Under the front of a small robot, a drive axle with two wheels must swivel endlessly beneath a flat roof. This part holds the axle and carries the front weight. Heights are measured down from the roof.

- A fixed round spigot, 6.0 mm tapering to 5.9 mm, projects 5.55 mm down on the swivel axis.
- Below it a bevel gear, 14.2 mm across, turns on the same axis. Its flat 9 mm hub face is 5.65 mm down.
- The 2 mm axle crosses the swivel axis 15.5 mm down. A second such gear on it reaches 9.85 mm to one side.
- The wheels' inner faces are 12 mm either side of the axis. The well around them is 54 mm across.
- A separate cap closes the axle's bearings from below, with two 2.6 mm screws and two 2 mm pegs.
- Load: 1.9 N upwards. Friction against swivelling: about 3 mN m at most. Both wheels must bear alike on uneven floor.
- Greased; dust.
- 200,000 a year.

Low friction under 1.9 N decides this part. I mould it in acetal and let it touch the roof only on two small greased pads, 8 mm from the axis: 1.9 N × 0.2 × 8 mm is 3 mN m. The pads lie on the line square to the axle, so the carrier rocks and both wheels bear.

The body is an inverted tub 23.2 mm wide, 0.4 mm short of each wheel, with 1.6 mm walls that leave 10 mm each side for the axle's gear. It is cut off at the axle's centre line, so each side wall holds half a 2.2 mm bearing and the axle drops in from below. The mould parts on the same face.

A 9.2 mm hub with a 6.2 mm bore runs on the spigot. It ends 0.2 mm above the gear's hub, so a sideways push leans it on that face before the short bore can cock and lock. Four posts inside take the cap's screws and pegs.

CAD program (FreeCAD, mm):

```python
"""Carrier. z is the height above the floor: the roof is at z = 29.5, and the axle lies along x at z = 14."""

import math
import FreeCAD as App
import Part
from FreeCAD import Vector

SIDES = (-1, 1)
CENTRE = [(0, 0)]


def lean(height, degrees):
    return height * math.tan(math.radians(degrees))


DRAFT = 0.6
WALL = 1.6
PILOT_D = 2.1
BOSS_D = 5.6
SHAFT_BORE = 2.2
END_PLAY = 0.3
THRUST_PLAY = 0.1
WELL_Z = 29.5
WHEEL_R = 14
AXLE_Z = WHEEL_R
CARRIER_R, CARRIER_HALF_W, CARRIER_TOP_Z, THRUST_R = 19, 11.6, 28.1, 8
CAP_SCREWS, CAP_PEGS = [(0, -15.4), (0, 15.4)], [(-7, -14.4), (7, 14.4)]
BEVEL_HUB = 9.85
SPIGOT_D, SPIGOT_Z = 6, AXLE_Z + BEVEL_HUB + THRUST_PLAY
PEG_D = 2


def posts(places, d, z0, z1):
    """Round posts or cored holes, d across at z0 and narrowing towards z1."""
    height = abs(z1 - z0)
    return [
        Part.makeCone(d / 2, d / 2 - lean(height, DRAFT), height, Vector(x, y, z0), Vector(0, 0, z1 - z0))
        for x, y in places
    ]


def bore(places, d, z0, z1, lead=0.3):
    """A straight seat or bearing with a lead-in at z0."""
    way = math.copysign(lead, z1 - z0)
    corners = [(0, z0), (d / 2 + lead, z0), (d / 2, z0 + way), (d / 2, z1), (0, z1), (0, z0)]
    profile = Part.Face(Part.makePolygon([Vector(r, 0, z) for r, z in corners]))
    body = profile.revolve(Vector(0, 0, 0), Vector(0, 0, 1), 360)
    return [body.translated(Vector(x, y, 0)) for x, y in places]


def oblong(width, depth, radius, centre):
    """A wire around a rectangle with rounded corners."""
    dx, dy = width / 2 - radius, depth / 2 - radius
    arcs = [
        Part.makeCircle(radius, centre + Vector(x, y, 0), Vector(0, 0, 1), start, start + 90)
        for x, y, start in [(dx, dy, 0), (-dx, dy, 90), (-dx, -dy, 180), (dx, -dy, 270)]
    ]
    edges = []
    for arc, following in zip(arcs, arcs[1:] + arcs[:1]):
        edges += [arc, Part.makeLine(arc.valueAt(arc.LastParameter), following.valueAt(following.FirstParameter))]
    return Part.Wire(edges)


def pad(width, depth, radius, x, y, z0, z1, angle):
    """A rounded oblong at z0, drawn out to z1 and narrowing on the way."""
    inset = lean(z1 - z0, angle)
    bottom = oblong(width, depth, radius, Vector(x, y, z0))
    top = oblong(width - 2 * inset, depth - 2 * inset, radius - inset, Vector(x, y, z1))
    return Part.makeLoft([bottom, top], True, True)


def carrier_block(z0, z1, grow=0):
    """The carrier's outline at z0, drawn out to z1 and narrowing on the way."""
    r, half_w = CARRIER_R + grow, CARRIER_HALF_W + grow
    inset = lean(z1 - z0, DRAFT)
    corners = [(-half_w, z0), (half_w, z0), (half_w - inset, z1), (-half_w + inset, z1), (-half_w, z0)]
    section = Part.Face(Part.makePolygon([Vector(x, -1.5 * CARRIER_R, z) for x, z in corners]))
    slab = section.extrude(Vector(0, 3 * CARRIER_R, 0))
    return Part.makeCone(r, r - inset, z1 - z0, Vector(0, 0, z0)).common(slab)


def axle_bearings():
    return Part.makeCylinder(
        SHAFT_BORE / 2, 3 * CARRIER_HALF_W, Vector(-1.5 * CARRIER_HALF_W, 0, AXLE_Z), Vector(1, 0, 0)
    )


roof_z = CARRIER_TOP_Z - WALL
carrier = carrier_block(AXLE_Z, CARRIER_TOP_Z).cut(carrier_block(AXLE_Z, roof_z, -WALL))

# Two greased pads bear the front weight on the well's roof and let the carrier turn at 3 mN m.
# They lie on its fore-and-aft line, so that it can rock and load both tyres alike
added = [pad(1.6, 3, 0.7, 0, side * THRUST_R, CARRIER_TOP_Z, WELL_Z, 5) for side in SIDES]
# The hub and its bore are greased too. Against a wall it leans on the bevel gear's hub, before the bore can cock on the spigot
added += posts(CENTRE, SPIGOT_D + 3.2, roof_z, SPIGOT_Z + THRUST_PLAY)
added += posts(CENTRE, SPIGOT_D + 3.2, CARRIER_TOP_Z, WELL_Z - END_PLAY)
added += posts(CAP_SCREWS, BOSS_D - 0.4, roof_z, AXLE_Z)
added += posts(CAP_PEGS, PEG_D + 2.6, roof_z, AXLE_Z)
carrier = carrier.fuse(added).removeSplitter()

holes = bore(CENTRE, SPIGOT_D + 0.2, WELL_Z - END_PLAY, SPIGOT_Z)
holes += posts(CAP_SCREWS, PILOT_D, AXLE_Z, roof_z)
holes += bore(CAP_PEGS, PEG_D + 0.1, AXLE_Z, AXLE_Z + 3)
holes += posts(CAP_PEGS, PEG_D + 0.1, AXLE_Z + 3, roof_z)
holes.append(axle_bearings())
for hole in holes:
    carrier = carrier.cut(hole)

result = carrier.removeSplitter()
Part.show(result)
```
